Where a wheel's axle leaves the hull of our cave robot, something has to hold its outer bearing and its water seal. That makes four places a robot, 20 a year.

Zero is the outer face of the hull's 6 mm side cover, positive outward. The cover has a 38 mm H7 bore, a recess of 42 mm, 1.15 deep, for a 38 x 1.5 O-ring, and six blind M3 threads, 4.3 deep, on a 50 mm circle. The bearing is 15 x 32 x 9 and sits from -1 to 8; it must not move outward or inward. The lip seal is 15 x 26 x 7, outside the bearing, with its lip toward the water. The turning wheel hub begins at 18. Inside, the belt pulley begins at -7.

The bearing pushes sideways with about 1,020 N at worst. The housing gets splashed, submerged to 1 m and knocked by stones.

Bearing, seal and spigot must share one axis, so the piece is turned from 6061-T6, with the spigot and bearing seat cut in the same chucking.

The spigot is 5.5 mm long and fits the cover's bore closely, so it takes the 1,020 N rather than the screws. A shoulder with a 24 mm opening stops the bearing on the outside at 8, and a circlip holds it on the inside. The same shoulder backs the seal, whose 26 mm seat opens outward so that it can be changed from outside.

A 60 mm flange, 4.5 thick, covers the O-ring and takes six M3 screws. The nose ends at 17, which leaves 1 mm to the hub; that narrow gap keeps stones off the seal.

From flange to nose the outside is a cone. The mill takes away what lies between six 4 mm ribs, down to a 38 mm core. That leaves 3 mm round the bearing, room for the screw heads, and ribs that stiffen the nose.

The model, in build123d:

```python
"""Axle housing."""

import math
from build123d import *

DOWN = (Align.CENTER, Align.CENTER, Align.MAX)
CLEAR = {2.5: 2.9, 3: 3.4, 4: 4.5}
LEAD_IN = 0.4
SPIGOT_PLAY = 0.04
SEAT_PRESS = 0.015
SEAT_D = 38
FLANGE_D, FLANGE_T, FLANGE_PCD, FLANGE_SCREWS = 60, 4.5, 50, 6
CUP_SHOULDER_D = 24
OUTER_BEARING, OUTER_BEARING_Z = (15, 32, 9), -1  # 6002, from the cover's face
SEAL_OD = 26
SEAL_DEEP = 7.3
SPIGOT_L, HOUSING_L, HOUSING_NOSE_D, RIB_T, RIB_R = 5.5, 17, 33, 4, 3


def polar(radius, angle):
    return radius * math.cos(math.radians(angle)), radius * math.sin(math.radians(angle))


def circle_of(pcd, count, start=0, about=(0, 0)):
    return [(about[0] + x, about[1] + y) for x, y in (polar(pcd / 2, start + k * 360 / count) for k in range(count))]


def bore(d, depth):
    """Cuts a round hole down from each current place."""
    Cylinder(d / 2, depth, align=DOWN, mode=Mode.SUBTRACT)


def at_height(points, z):
    return [(x, y, z) for x, y in points]


def section(profile):
    """The half section of a turned piece, from (diameter, z) corners."""
    with BuildSketch(Plane.XZ) as sketch:
        Polygon(*[(d / 2, z) for d, z in profile], align=None)
    return sketch.sketch


def turned(outside, inside=None):
    """A piece of revolution. Both profiles rise along z."""
    inside = inside or [(0, outside[0][1]), (0, outside[-1][1])]
    with BuildPart() as part:
        revolve(section([*outside, *reversed(inside)]), Axis.Z)
    return part.part


CLIP_GROOVE = {8: (7.6, 0.9), 12: (11.5, 1.1), 28: (29.4, 1.3), 32: (33.7, 1.3)}  # DIN 471 and DIN 472: diameter and width


def clip_groove(d, z):
    """The section of a circlip's groove that begins at z."""
    floor, width = CLIP_GROOVE[d]
    mouth = 2 * d - floor
    return section([(mouth, z), (floor, z), (floor, z + width), (mouth, z + width)])


HOUSING_SEAT_Z = OUTER_BEARING_Z + OUTER_BEARING[2]
FLANGED_SPIGOT = [(SEAT_D - SPIGOT_PLAY - 2 * LEAD_IN, -SPIGOT_L), (SEAT_D - SPIGOT_PLAY, LEAD_IN - SPIGOT_L), (SEAT_D - SPIGOT_PLAY, 0), (FLANGE_D, 0), (FLANGE_D, FLANGE_T - 0.5), (FLANGE_D - 1, FLANGE_T)]
HOUSING_OUTSIDE = [*FLANGED_SPIGOT, (FLANGE_D - 2, FLANGE_T), (HOUSING_NOSE_D, HOUSING_L)]
HOUSING_INSIDE = [(OUTER_BEARING[1] + 2 * LEAD_IN, -SPIGOT_L), (OUTER_BEARING[1] - SEAT_PRESS, LEAD_IN - SPIGOT_L), (OUTER_BEARING[1] - SEAT_PRESS, HOUSING_SEAT_Z), (CUP_SHOULDER_D, HOUSING_SEAT_Z), (CUP_SHOULDER_D, HOUSING_L - SEAL_DEEP), (SEAL_OD, HOUSING_L - SEAL_DEEP), (SEAL_OD, HOUSING_L - 0.8), (SEAL_OD + 0.6, HOUSING_L)]

with BuildPart() as housing:
    add(turned(HOUSING_OUTSIDE, HOUSING_INSIDE))
    revolve(clip_groove(OUTER_BEARING[1], OUTER_BEARING_Z - CLIP_GROOVE[OUTER_BEARING[1]][1]), Axis.Z, mode=Mode.SUBTRACT)
    with BuildSketch(Plane.XY.offset(FLANGE_T)) as pockets:  # six ribs stay between the screws
        Circle(FLANGE_D)
        Circle(SEAT_D / 2, mode=Mode.SUBTRACT)
        with PolarLocations(0, FLANGE_SCREWS // 2, angular_range=180):
            Rectangle(3 * FLANGE_D, RIB_T, mode=Mode.SUBTRACT)
        fillet([v for v in pockets.vertices() if math.hypot(v.X, v.Y) < FLANGE_D / 2], RIB_R)
    extrude(amount=HOUSING_L, mode=Mode.SUBTRACT)
    with Locations(*at_height(circle_of(FLANGE_PCD, FLANGE_SCREWS, 30), FLANGE_T)):
        bore(CLEAR[3], FLANGE_T)

result = housing.part
```
